The shell closes the lower back of a robot's trunk, and a battery slides out through it. 300 a year are needed. Positions are from the waist axis at the joint face, y back, z up.

- Battery: 120 wide, 78 high, corners R 8, centred at z = 79, moving along y. The frame guides it with 1 mm of play. Sprung latches stand 3.5 out at its sides, from z = 69 to 89.
- Frame: from y = -40 to its rear face at y = 53, with M4 threads there at x = ±40, z = 31. Its foot stands through the shell's floor, 96 wide at z = 8 and widening to 131 at z = 35.5.
- Front shell: meets at y = 27, with M4 threads at x = ±90, z = 72.
- Upper back shell: its edge lies at z = 88 beyond x = ±86 and rises to z = 128 between x = ±68.
- Below z = 3 the pelvis turns.
- Loads: knocks and falls only; the battery's weight rests on the frame.

The battery decides this shape. The frame guides it within 1 mm, so I give the shell's opening 1.5 mm all round, 123 × 81, and a pack that moves squarely clears the paint. A tilted one can rub: the frame holds 93 mm of its length, and at the opening, some 40 mm behind, it can swing 1 + 40 × 2 / 93 = 1.9 mm aside. On its way out it tilts further, and at the end only the hand guides it. The opening's edge must therefore be masked before the shell is painted. Beside the latches the opening widens to 4.5 mm a side, over 24 mm of height, so that they pass.

Only about 8 mm of metal is left between the opening and the upper shell's edge. An A356 investment casting with a 3 mm wall keeps this strip stiff, and needs no costly die. The edge itself stays 0.4 mm clear of the upper shell.

This half holds the whole belly. Two M4 screws fix it to the frame and two more pull the front shell against it. All four go in from behind, with their heads in wells and 6 mm of metal under them.

The model, in build123d:

```python
"""Belly rear."""

import math
from collections import namedtuple
from functools import cache
from build123d import *

LEAD_IN = 0.3
DOWEL_D = 3
DOWEL_L = 8
PITCH = {2: 0.4, 2.5: 0.45, 3: 0.5, 4: 0.7, 5: 0.8, 6: 1, 8: 1.25}
CLEAR = {2: 2.4, 2.5: 2.9, 3: 3.4, 4: 4.5, 5: 5.5, 6: 6.6}
COUNTERBORE = {2.5: 5, 3: 6.2, 4: 7.6, 5: 10, 6: 11}
SHELL = 3
TORSO = [(8, 56, -56, 60, (3.4, 2.6)), (22, 78, -76, 80, (3.4, 2.6)), (55, 98, -88, 94, (3.1, 2.8)), (90, 111, -95, 99, (3, 2.8)), (140, 121, -100, 102, (2.9, 2.8)),
         (185, 128, -94, 102, (2.8, 2.8)), (225, 128, -74, 97, 2.7), (252, 122, -50, 88, 2.7), (269, 103, -28, 78, 2.6), (282, 66, -12, 64, 2.3)]
CHEST_RELIEF = [(70, 192, 36, 36, 10), (84, 148, 40, 13, -4), (72, 116, 22, 20, 4), (88, 249, 28, 12, -3)]
HEM_BEVEL = (20, 6)  # width, depth
BELLY_BOSS = [(-60, [(42, 20), (64, 46), (76, 96), (44, 147)]), (-102, [(20, 44), (34, 56), (52, 96), (28, 147)])]
BELLY_SCOOP = [(-76, [(20, 69), (32, 96), (25, 128)]), (-103, [(43, 31), (59, 96), (40, 140)])]
BACK_HEM = [(-150, 88), (-86, 88), (-68, 128), (68, 128), (86, 88), (150, 88)]  # round the battery
TORSO_SPLIT = 27
CHEST_HEM = [(-150, 88), (-72, 88), (-52, 100), (-28, 150), (28, 150), (52, 100), (72, 88), (150, 88)]
PANEL = [(16, 92), (39, 128), (27, 147)]
X, Y, Z = Vector(1, 0, 0), Vector(0, 1, 0), Vector(0, 0, 1)
FAR, GROOVE_W = 500, 13
Cut = namedtuple("Cut", "kind at way d depth through run wide", defaults=(False, None, GROOVE_W))


def polar(r, angle, z=0):
    return Vector(r * math.cos(math.radians(angle)), r * math.sin(math.radians(angle)), z)


def spun(outline, place=Location()):
    """A body of revolution about Z from its (radius, z) outline."""
    return place * Solid.revolve(Face(Wire.make_polygon([(r, 0, z) for r, z in outline])), 360, Axis.Z)


def drum(d, z0, z1, place=Location()):
    return place * Solid.make_cylinder(d / 2, abs(z1 - z0), Plane.XY.offset(min(z0, z1)))


def block(xs, ys, zs, place=Location()):
    return place * Solid.make_box(*(abs(b - a) for a, b in (xs, ys, zs)), Plane((min(xs), min(ys), min(zs))))


def along(at, way):
    return Plane(at, z_dir=way).location


def tap_room(d):
    """The core hole under a blind thread."""
    return min(3 * PITCH[d], 2.4)


def cutter(c):
    """The room that a cut leaves. Threads are plain."""
    r, tip = c.d / 2, math.tan(math.radians(20))
    if c.kind == "face":
        return block((-r - 1, r + 1), (-FAR, FAR), (-1, c.depth), Plane(c.at, X if c.way.Z else Z, c.way).location)
    if c.kind == "groove":
        return spun([(r - c.wide, 0), (r, 0), (r, c.depth), (r - c.wide, c.depth)], along(c.at, c.way))
    if c.kind == "slot":
        with BuildSketch() as outline:
            SlotCenterToCenter(2 * c.run.length, c.d)
        return Solid.extrude(Plane(c.at, c.run, c.way) * outline.face(), c.way * c.depth)
    if c.kind == "sink":
        wall = [(r, -c.depth), (r, 0), (0, r)]
    elif c.kind == "tap" and not c.through:
        core, floor = r - PITCH[c.d] / 2, c.depth + tap_room(c.d)
        wall = [(r, 0), (r, c.depth), (core, c.depth), (core, floor), (0, floor + core * tip)]
    elif c.kind == "ream" and not c.through:
        wall = [(r + LEAD_IN, 0), (r, LEAD_IN), (r, c.depth), (r - 0.1, c.depth), (r - 0.1, c.depth + 0.6), (0, c.depth + 0.6 + (r - 0.1) * tip)]
    elif c.kind in ("ream", "bore"):
        wall = [(r + LEAD_IN, 0), (r, LEAD_IN), (r, c.depth), (0, c.depth)]
    else:
        wall = [(r, 0), (r, c.depth), (0, c.depth + r * tip * (c.kind == "drill" and not c.through))]
    return spun([(0, wall[0][1]), *wall], along(c.at, c.way))


def machine(cuts):
    """Takes the cuts out of the piece being built."""
    if cuts:
        add([cutter(c) for c in cuts], mode=Mode.SUBTRACT)


STOCK = 0.8
RISER_D = 18
DOWEL_POST_D = 8
SEAM_GRIP = 6
PAD_GRIP = 3.5
Seam = namedtuple("Seam", "way m screws dowels middle through clamped", defaults=((), 0, (), 0))
FRAME_FRONT = -40
FRAME_BACK = 53
FRAME = [(48, 8), (65.5, 35.5), (65.5, 124), (86, 172), (86, 252)]  # half its outline, from the front
BATTERY, BATTERY_PLACE = (120, 156, 78), Pos(0, 23, 79)
LATCH_OUT = 3.5
BAY_PLAY = 1
BELLY_SEAM = Seam(-Y, 4, [(s * 90, TORSO_SPLIT, 72) for s in (1, -1)])
BELLY_SCREWS = [(s * 40, FRAME_BACK, 31) for s in (1, -1)]
PANEL_Y = (-108, -99)


def oval(z, x0, x1, y0, y1, front, back, taper=0, mid=None, count=24, start=120):
    """Points round one section, from an angle on. taper: how much wider it is behind than in front; mid: the y at which it is widest."""
    mid, points = (y0 + y1) / 2 if mid is None else mid, []
    for k in range(count):
        way = polar(1, 360 * (k + 0.5) / count + start)
        n = (front + back + (back - front) * way.Y) / 2
        way /= (abs(way.X) ** n + abs(way.Y) ** n) ** (1 / n)
        points.append(Vector((x0 + x1 + (x1 - x0) * way.X * (1 + taper * way.Y)) / 2, mid + way.Y * (y1 - mid if way.Y > 0 else mid - y0), z))
    return points


def even(rows, count):
    """Rows at even steps, on curves that pass through the given ones and never overshoot them."""
    steps = [math.hypot(b[0] - a[0], max(abs(v - u) for u, v in zip(a[1:5], b[1:5]))) for a, b in zip(rows, rows[1:])]
    rates = [[(v - u) / h for u, v in zip(a, b)] for a, b, h in zip(rows, rows[1:], steps)]
    slopes = [rates[0], *([2 * p * q / (p + q) if p * q > 0 else 0 for p, q in zip(a, b)] for a, b in zip(rates, rates[1:])), rates[-1]]
    out = []
    for i in range(count):
        s, k = i * sum(steps) / (count - 1), 0
        while k < len(steps) - 1 and s > steps[k]:
            s, k = s - steps[k], k + 1
        t, h = s / steps[k], steps[k]
        out.append([(1 + 2 * t) * (1 - t) ** 2 * a + t * (1 - t) ** 2 * h * p + t * t * (3 - 2 * t) * b + t * t * (t - 1) * h * q
                    for a, b, p, q in zip(rows[k], rows[k + 1], slopes[k], slopes[k + 1])])
    return out


def body(rows, wall=0, taper=0, mid=None, relief=None, **more):
    """A smooth solid along Z through the rows; with a wall, the room inside it."""
    rows = [(z, *(x if isinstance(x, tuple) else (-x, x)), y0, y1, *(n if isinstance(n, tuple) else (n, n))) for z, x, y0, y1, n in rows]
    if wall:
        near = [(rows[max(k - 1, 0)], rows[min(k + 1, len(rows) - 1)]) for k in range(len(rows))]
        rows = [(r[0], *(r[i] + wall * min(2.2, math.hypot(1, (b[i] - a[i]) / (b[0] - a[0]))) * (1 if i % 2 else -1) for i in range(1, 5)), *r[5:])
                for r, (a, b) in zip(rows, near)]
    if relief:
        sections = [[relief(p) for p in oval(*r, taper, mid, 60)] for r in even(rows, 3 * len(rows))]
    else:
        sections = [oval(*r, taper, mid, **more) for r in even(rows, 2 * len(rows))]
    return Solid.make_loft([Wire([Edge.make_spline(s, periodic=True, parameters=list(range(len(s) + 1)))]) for s in sections])


def prism(plane, outline, start, end, grow=0, radius=0):
    face = Face(Wire.make_polygon([(u, v, 0) for u, v in outline]))
    if grow:
        face = Face(face.outer_wire().offset_2d(grow, Kind.INTERSECTION))
    if radius:
        face = face.fillet_2d(radius, face.vertices())
    return Solid.extrude(plane.offset(start) * face, plane.z_dir * (end - start))


def front_view(outline, y0=-FAR, y1=FAR, **more):
    """A prism from front to back, from its (x, z) outline."""
    return prism(Plane.XZ, outline, -y1, -y0, **more)


def slab(way, start, end):
    spans = [(start, end) if part else (-FAR, FAR) for part in way]
    return block(*spans)


def whole_outline(half):
    return [*half, *((-x, z) for x, z in reversed(half))]


def frustum(ends, radius=0):
    """A tapering prism from front to back: the y and half the (x, z) outline of each section."""
    wires = [Wire.make_polygon([(x, y, z) for x, z in whole_outline(half)]) for y, half in ends]
    return Solid.make_loft([Face(w).fillet_2d(radius, w.vertices()).outer_wire() if radius else w for w in wires], True)


def chest_relief(p):
    """Moves a point of the chest forward by its swellings, and back along the bevel of its hem."""
    x, (x0, z0), (x1, z1) = abs(p.X), *CHEST_HEM[4:6]
    swell = sum(h * math.exp(-((x - cx) / w) ** 2 - ((p.Z - cz) / t) ** 2) for cx, cz, w, t, h in CHEST_RELIEF)
    from_hem = max(((x - x0) * (z0 - z1) + (p.Z - z0) * (x1 - x0)) / math.hypot(x1 - x0, z1 - z0), 2 * (p.Z - z0))
    bevel = HEM_BEVEL[1] * min(1, max(0, 1 - min(from_hem, p.Z - CHEST_HEM[0][1]) / HEM_BEVEL[0]))
    return p - Y * (swell - bevel) * min(1, max(0, (TORSO_SPLIT - p.Y) / 70))


@cache
def trunk(wall=0):
    return body(TORSO, wall, mid=TORSO_SPLIT, relief=chest_relief)


Casting = namedtuple("Casting", "solid cuts up parting cored feeders chills", defaults=((),))


def post(at, way, d, toward):
    """A post along way, tied by a rib to the wall that lies toward one side."""
    place = Plane(at, toward, way).location
    return drum(d, -FAR, FAR, place) + block((0, 40), (-d / 2, d / 2), (-FAR, FAR), place)


def less_posts(room, seam):
    """The room of a split link, less the posts for its screws and dowels."""
    across = Y if seam.way.X else X
    posts = [drum(COUNTERBORE[seam.m] + 4.4, -FAR, FAR, along(p, seam.way)) for p in seam.through]
    for spots, d in ((seam.screws, COUNTERBORE[seam.m] + 4.4), (seam.dowels, DOWEL_POST_D)):
        for p in spots:
            side = Vector(p).dot(across) - seam.middle
            posts.append(post(p, seam.way, d, across * side if side else -Z))
    return (room - posts).solids().sort_by(SortBy.VOLUME)[-1]


def half_of(whole, seam, tapped, cuts=(), cored=(), heavy=(), faced=(-FAR, FAR)):
    """One half of a split link, with stock on the split between two heights. Screws come through sunk holes of the one half into the other."""
    into, spots = seam.way * (1 if tapped else -1), [Vector(p) for p in seam.screws]
    pads = [Vector(p) + into * seam.clamped / 2 for p in seam.through]
    level = Vector([*seam.screws, *seam.through][0]).dot(into)
    with BuildPart() as half:
        add(whole)
        split(bisect_by=Plane(into * (level - STOCK), z_dir=into))
        if faced != (-FAR, FAR):
            add(block((-FAR, FAR), (-FAR, FAR), (level - 2, level), along((0, 0, 0), into)) - slab(Z, *faced), mode=Mode.SUBTRACT)
        if not tapped:
            add([drum(COUNTERBORE[seam.m] + 0.4, grip, FAR, along(p, into)) for some, grip in ((spots, SEAM_GRIP), (pads, PAD_GRIP)) for p in some], mode=Mode.SUBTRACT)
    holes = [Cut("tap", p, into, seam.m, 2 * seam.m + 1.1) if tapped else Cut("drill", p, into, CLEAR[seam.m], SEAM_GRIP, True) for p in spots + pads]
    dowels = [Cut("ream", Vector(p), into, DOWEL_D, DOWEL_L / 2 + 0.5 * (not tapped)) for p in seam.dowels]
    if dowels and not tapped:  # the first dowel locates, the second only clocks
        dowels[-1] = dowels[-1]._replace(kind="drill", d=DOWEL_D + 0.1)
    face = Cut("face", into * (level - STOCK) + Z * sum(faced) / 2, into, faced[1] - faced[0], STOCK)
    feeders = [*heavy, *((p - into * STOCK, RISER_D) for p in spots), *((p, RISER_D) for p in pads)]
    return Casting(half.part, [face, *holes, *dowels, *cuts], -into, -level, cored, feeders)


def battery_bay(play):
    (w, _, h), z = BATTERY, BATTERY_PLACE.position.Z
    return front_view([(-w / 2, z - h / 2), (w / 2, z - h / 2), (w / 2, z + h / 2), (-w / 2, z + h / 2)], grow=play, radius=8 + play)


def over_hem(hem, gap=0):
    return front_view([*hem, (hem[-1][0], 400), (hem[0][0], 400)], grow=gap)


def frame_posts(spots):
    return [drum(12, 0, FAR, along(p, Y)) for p in spots]


def frame_screw_holes(casting, spots):
    sunk = [drum(COUNTERBORE[4] + 0.4, SEAM_GRIP, FAR, along(p, Y)) for p in spots]
    return casting._replace(solid=casting.solid.cut(*sunk), cuts=[*casting.cuts, *(Cut("drill", Vector(p), Y, CLEAR[4], SEAM_GRIP, True) for p in spots)])


@cache
def belly_shell():
    room = less_posts(trunk(2 + SHELL) & slab(Z, TORSO[0][0] + 2 * SHELL, 170), BELLY_SEAM) - frame_posts(BELLY_SCREWS)
    return (trunk(2) & slab(Z, 0, 160)) - room


def belly_casting(front):
    hem = over_hem(CHEST_HEM if front else BACK_HEM, 0.4)
    frame = front_view(whole_outline([(53, 0), (53, 16), FRAME[1]]), FRAME_FRONT - 0.4, FRAME_BACK, grow=0.4)
    cored = [hem, frame] + ([] if front else [battery_bay(BAY_PLAY + 0.5), battery_bay(LATCH_OUT + BAY_PLAY) & BATTERY_PLACE * slab(Z, -12, 12)])
    with BuildPart() as belly:
        add(belly_shell())
        if front:
            add((Pos(0, -9, 0) * trunk(2) & frustum(BELLY_BOSS) - frustum(BELLY_SCOOP)) - trunk(3))
            add(front_view(whole_outline(PANEL), PANEL_Y[1], -86, grow=-1, radius=5) - front_view(whole_outline(PANEL), grow=-5, radius=2))
            add(front_view(whole_outline(PANEL), -FAR, PANEL_Y[1], grow=0.4, radius=6), mode=Mode.SUBTRACT)
        add(cored, mode=Mode.SUBTRACT)
    casting = half_of(belly.part, BELLY_SEAM, front, cored=cored, heavy=[(Z * z, 26) for z in (PANEL[-1][1] - 4, 51) if front])
    return casting if front else frame_screw_holes(casting, BELLY_SCREWS)


casting = belly_casting(False)

with BuildPart() as piece:
    add(casting.solid)
    machine(casting.cuts)

result = piece.part
```
